A finger swings this piece a quarter turn to open a basin tap. Heights are from the top face of the tap's pillar, which is 27 mm across.

Requirements:
- It drives an upright valve stem: 20-tooth spline on 8 mm, teeth 0.5 mm deep and 11.5 mm long, end at 27.5 mm, tapped M5 for a pan-head screw (head 9.5 x 3.7 mm).
- It clears the valve's hexagon, 17 mm across flats up to 6 mm, and its 12.4 mm neck up to 14 mm.
- It holds a 19.4 mm cap over the screw. The cap has a 17 mm centring rim and two opposite hooks, 4.5 mm wide, that catch 11.7 mm below its seat.
- Running torque is 0.5 N m, at no more than 15 N of finger force; a shove against the stops reaches 6 N m.
- The spout's top is 7 mm high at 42 mm out and 12 mm at 54; fingers need 15 mm above it.
- Wet room, bright finish, 100,000 a year.

At 0.5 N m, 15 N needs an arm of 33 mm. I place a 24 mm pad 42.5 mm out, for 11.8 N, and 40.5 mm up, about 19 mm clear of the spout.

The 6 N m shove puts 141 N on the pad and about 126 MPa into the 3.6 mm blade. That is too much for a plated plastic, but under two thirds of the yield of die-cast zinc, and zinc lets a core form the spline.

The socket is 10 mm deep with only 0.3 degrees of draft, because more would thin out its shallow teeth at the mouth. Each flank has 0.07 mm of play for chrome plating. A 1.5 mm web lands on the stem's end and sets the height, so the hub floats 0.7 mm above the pillar.

The hub is hollow, which clears the hexagon and keeps the casting's walls thin. Two windows in the recess's floor let the cap's hooks through to ledges below.

CAD program (FreeCAD, mm):

```python
"""Lever."""

import FreeCAD as App
import Part
from FreeCAD import Vector
from math import asin, atan2, cos, degrees, hypot, radians, sin, tan

FLANGE_SINK = 2.5
STEM_D = 8
STEM_H = 30
SPLINE_TEETH = 20
SPLINE_DEPTH = 0.5
GROOVE_RISE, GROOVE_HALF = 0.7, 0.45  # the vee between two teeth
HUB_GAP, HUB_H, HUB_FOOT_R, HUB_TOP_R, HUB_CHAMFER, HUB_SHOULDER = 0.7, 33.7, 15.5, 11.6, 2, 1.8
PAD_AT, PAD_R, PAD_RISE = (-42.5, 40.5), 12, 0.7
BLADE_EDGE, BLADE_BLEND = 0.8, 1
BLADE_T = 3.6  # bears 6 N m against the stop
BACK_R, BACK_ANGLE, THROAT_R, THROAT_ANGLE = 21, 23, 32, -92  # hollow arcs that leave the pad at these angles
SKIRT_R, SKIRT_TOP_R, SKIRT_TOP, DRAFT = 12.6, 10.8, 25.5, 1.5
SOCKET_TOP = STEM_H - FLANGE_SINK
SOCKET_DEPTH, SOCKET_BORE, SOCKET_ROOT, SOCKET_DRAFT, SOCKET_ENTRY = 10, 7.5, 8.2, 0.3, 0.9
SOCKET_PLAY = 0.07  # on each flank at the socket's floor, as cast; plating leaves 0.05
BOSS_R, WEB_T, SCREW_HOLE = 5.5, 1.5, 5.5
RECESS_R, RECESS_ENTRY, CATCH_Z, LEDGE_ANGLE, LEDGE_DRAFT, WINDOW_X, WINDOW_W = 8.4, 0.5, 22, 56, 1, 6.3, 7

ORIGIN, Z_AXIS = Vector(0, 0, 0), Vector(0, 0, 1)


def polar(r, angle, origin=(0, 0)):
    return origin[0] + r * cos(radians(angle)), origin[1] + r * sin(radians(angle))


def xz(point, y=0):
    return Vector(point[0], y, point[1])


def arc(start, mid, end):
    return Part.Arc(start, mid, end).toShape()


def polygon(points):
    """Face within a closed polygon."""
    return Part.Face(Part.makePolygon(points + points[:1]))


def spline(z, tips, bore, play=0):
    """Section of the 20-tooth spline around a bore, with play square to each flank."""
    root = STEM_D / 2 - SPLINE_DEPTH + play * hypot(GROOVE_RISE, GROOVE_HALF) / GROOVE_HALF
    flank = atan2(GROOVE_HALF, GROOVE_RISE)
    pitch = 360 / SPLINE_TEETH
    # half the angle that a groove spans at the bore and at the tips
    at_bore = degrees(flank - asin(root * sin(flank) / (bore / 2)))
    at_tips = degrees(flank - asin(root * sin(flank) / (tips / 2)))

    def at(d, angle):
        return Vector(*polar(d / 2, angle), z)

    section = []
    for i in range(SPLINE_TEETH):
        groove = i * pitch
        section += [
            arc(at(bore, groove - at_bore), at(bore, groove), at(bore, groove + at_bore)),
            Part.makeLine(at(bore, groove + at_bore), at(tips, groove + at_tips)),
            arc(at(tips, groove + at_tips), at(tips, groove + pitch / 2), at(tips, groove + pitch - at_tips)),
            Part.makeLine(at(tips, groove + pitch - at_tips), at(bore, groove + pitch - at_bore)),
        ]
    return Part.Wire(section)


def lever_skin():
    """Hub, blade and domed pad, solid."""
    back, throat = polar(PAD_R + BACK_R, BACK_ANGLE, PAD_AT), polar(PAD_R + THROAT_R, THROAT_ANGLE, PAD_AT)
    dome = PAD_R - BLADE_EDGE - 0.2
    over, under = polar(PAD_R, BACK_ANGLE, PAD_AT), polar(PAD_R, THROAT_ANGLE, PAD_AT)
    low, high = polar(THROAT_R, 12, throat), polar(BACK_R, -85, back)
    side = -BLADE_T / 2
    outline = Part.Wire([
        arc(xz(over, side), xz(polar(PAD_R, 180, PAD_AT), side), xz(under, side)),
        arc(
            xz(under, side),
            xz(polar(THROAT_R, (THROAT_ANGLE + 180 + 12) / 2, throat), side),
            xz(low, side),
        ),
        Part.makeLine(xz(low, side), Vector(0, side, low[1])),
        Part.makeLine(Vector(0, side, low[1]), Vector(0, side, high[1])),
        Part.makeLine(Vector(0, side, high[1]), xz(high, side)),
        arc(
            xz(high, side),
            xz(polar(BACK_R, (BACK_ANGLE - 180 - 85) / 2, back), side),
            xz(over, side),
        ),
    ])
    blade = Part.Face(outline).extrude(Vector(0, BLADE_T, 0))
    blade = blade.makeFillet(BLADE_EDGE, [e for e in blade.Edges if isinstance(e.Curve, Part.Circle)])

    lean = HUB_CHAMFER / hypot(HUB_FOOT_R - HUB_TOP_R, HUB_H - HUB_GAP)
    hub = polygon([
        Vector(0, 0, HUB_GAP),
        Vector(HUB_FOOT_R - HUB_CHAMFER, 0, HUB_GAP),
        Vector(HUB_FOOT_R - lean * (HUB_FOOT_R - HUB_TOP_R), 0, HUB_GAP + lean * (HUB_H - HUB_GAP)),
        Vector(HUB_TOP_R, 0, HUB_H),
        Vector(0, 0, HUB_H),
    ]).revolve(ORIGIN, Z_AXIS, 360)
    hub = hub.makeFillet(HUB_SHOULDER, [e for e in hub.Edges if e.CenterOfMass.z > HUB_H - 1e-4])

    # the seam where the blade enters the hub
    seam = App.BoundBox(-HUB_FOOT_R, -BLADE_T, 0, -HUB_TOP_R + HUB_SHOULDER, BLADE_T, HUB_H)
    skin = blade.fuse(hub)
    skin = skin.makeFillet(BLADE_BLEND, [e for e in skin.Edges if seam.isInside(e.CenterOfMass)])

    crown = BLADE_T / 2 + PAD_RISE
    dome_r = (dome**2 + PAD_RISE**2) / (2 * PAD_RISE)
    mid = polar(dome_r, 90 - degrees(asin(dome / dome_r)) / 2, (0, crown - dome_r))
    profile = Part.Wire([
        arc(Vector(0, crown, 0), Vector(mid[0], mid[1], 0), Vector(dome, BLADE_T / 2, 0)),
        Part.makeLine(Vector(dome, BLADE_T / 2, 0), Vector(dome, -BLADE_T / 2, 0)),
        arc(Vector(dome, -BLADE_T / 2, 0), Vector(mid[0], -mid[1], 0), Vector(0, -crown, 0)),
        Part.makeLine(Vector(0, -crown, 0), Vector(0, crown, 0)),
    ])
    pad = Part.Face(profile).revolve(ORIGIN, Vector(0, 1, 0), 360)
    return skin.fuse(pad.translated(xz(PAD_AT)))


def lever_hollow():
    """The skirt's room and the splined socket, open downward."""
    mouth, lean = SOCKET_TOP - SOCKET_DEPTH, tan(radians(DRAFT))
    room = polygon([
        Vector(0, 0, HUB_GAP),
        Vector(SKIRT_R, 0, HUB_GAP),
        Vector(SKIRT_TOP_R, 0, SKIRT_TOP),
        Vector(BOSS_R + SOCKET_DEPTH * lean, 0, SKIRT_TOP),
        Vector(BOSS_R, 0, mouth),
        Vector(0, 0, mouth),
    ]).revolve(ORIGIN, Z_AXIS, 360)
    room = room.makeFillet(0.5, [e for e in room.Edges if e.CenterOfMass.z > SKIRT_TOP - 1e-4])

    flare = SOCKET_DEPTH * tan(radians(SOCKET_DRAFT))
    socket = Part.makeLoft(
        [
            spline(mouth, SOCKET_ROOT + 2 * flare, SOCKET_BORE + 2 * flare, SOCKET_PLAY + flare),
            spline(SOCKET_TOP, SOCKET_ROOT, SOCKET_BORE, SOCKET_PLAY),
        ],
        True,
        True,
    )
    # leads the stem in
    entry = Part.makeCone(
        SOCKET_BORE / 2 + SOCKET_ENTRY, SOCKET_BORE / 2, SOCKET_ENTRY, Vector(0, 0, mouth)
    )
    room = room.fuse(socket).fuse(entry)

    # two ledges for the cap's hooks
    inset = (SKIRT_TOP - CATCH_Z) * tan(radians(LEDGE_DRAFT))
    shift = inset / sin(radians(LEDGE_ANGLE / 2))
    wedge = [(0, 0), polar(2 * SKIRT_R, -LEDGE_ANGLE / 2), polar(2 * SKIRT_R, LEDGE_ANGLE / 2), (0, 0)]
    inner = Part.makeCone(RECESS_R + inset, RECESS_R, SKIRT_TOP - CATCH_Z, Vector(0, 0, CATCH_Z))
    inner = inner.rotated(ORIGIN, Z_AXIS, 180)  # keeps the cone's seam off the ledge
    ledge = Part.makeLoft(
        [
            Part.makePolygon([Vector(x + shift, y, CATCH_Z) for x, y in wedge]),
            Part.makePolygon([Vector(x, y, SKIRT_TOP) for x, y in wedge]),
        ],
        True,
        True,
    ).cut(inner)
    return room.cut(ledge).cut(ledge.rotated(ORIGIN, Z_AXIS, 180))


def lever_recess():
    """The recess for screw and cap, with two windows for the cap's hooks, open upward."""
    floor = SOCKET_TOP + WEB_T
    height = HUB_H - SKIRT_TOP
    bowl = Part.makeCone(
        RECESS_R, RECESS_R + height * tan(radians(DRAFT)), height, Vector(0, 0, SKIRT_TOP)
    )
    # leads the hooks in
    entry = Part.makeCone(
        RECESS_R, RECESS_R + RECESS_ENTRY, RECESS_ENTRY, Vector(0, 0, HUB_H - RECESS_ENTRY)
    )
    side, half = 1.5 * RECESS_R, WINDOW_W / 2

    # each window widens upward, around conical corners
    rise = floor - SKIRT_TOP
    spread = rise * tan(radians(2 * DRAFT))
    window = polygon([
        Vector(WINDOW_X, -half, SKIRT_TOP),
        Vector(side, -half, SKIRT_TOP),
        Vector(side, -half, floor),
        Vector(WINDOW_X - spread, -half, floor),
    ]).extrude(Vector(0, WINDOW_W, 0))
    flanks = polygon([
        Vector(WINDOW_X, -half, SKIRT_TOP),
        Vector(WINDOW_X, half, SKIRT_TOP),
        Vector(WINDOW_X, half + spread, floor),
        Vector(WINDOW_X, -half - spread, floor),
    ]).extrude(Vector(side - WINDOW_X, 0, 0))
    window = window.fuse(flanks)
    for y, turn in ((half, 90), (-half, 180)):
        corner = Part.makeCone(0, spread, rise, ORIGIN, Z_AXIS, 90).rotated(ORIGIN, Z_AXIS, turn)
        window = window.fuse(corner.translated(Vector(WINDOW_X, y, SKIRT_TOP)))
    window = window.removeSplitter()

    web = Part.makeBox(2 * side, 2 * side, rise, Vector(-side, -side, SKIRT_TOP))
    web = web.cut(window).cut(window.rotated(ORIGIN, Z_AXIS, 180))
    screw = Part.makeCylinder(SCREW_HOLE / 2, WEB_T, Vector(0, 0, SOCKET_TOP))
    return bowl.fuse(entry).cut(web).fuse(screw)


result = lever_skin().cut(lever_hollow()).cut(lever_recess()).removeSplitter()
Part.show(result)
```
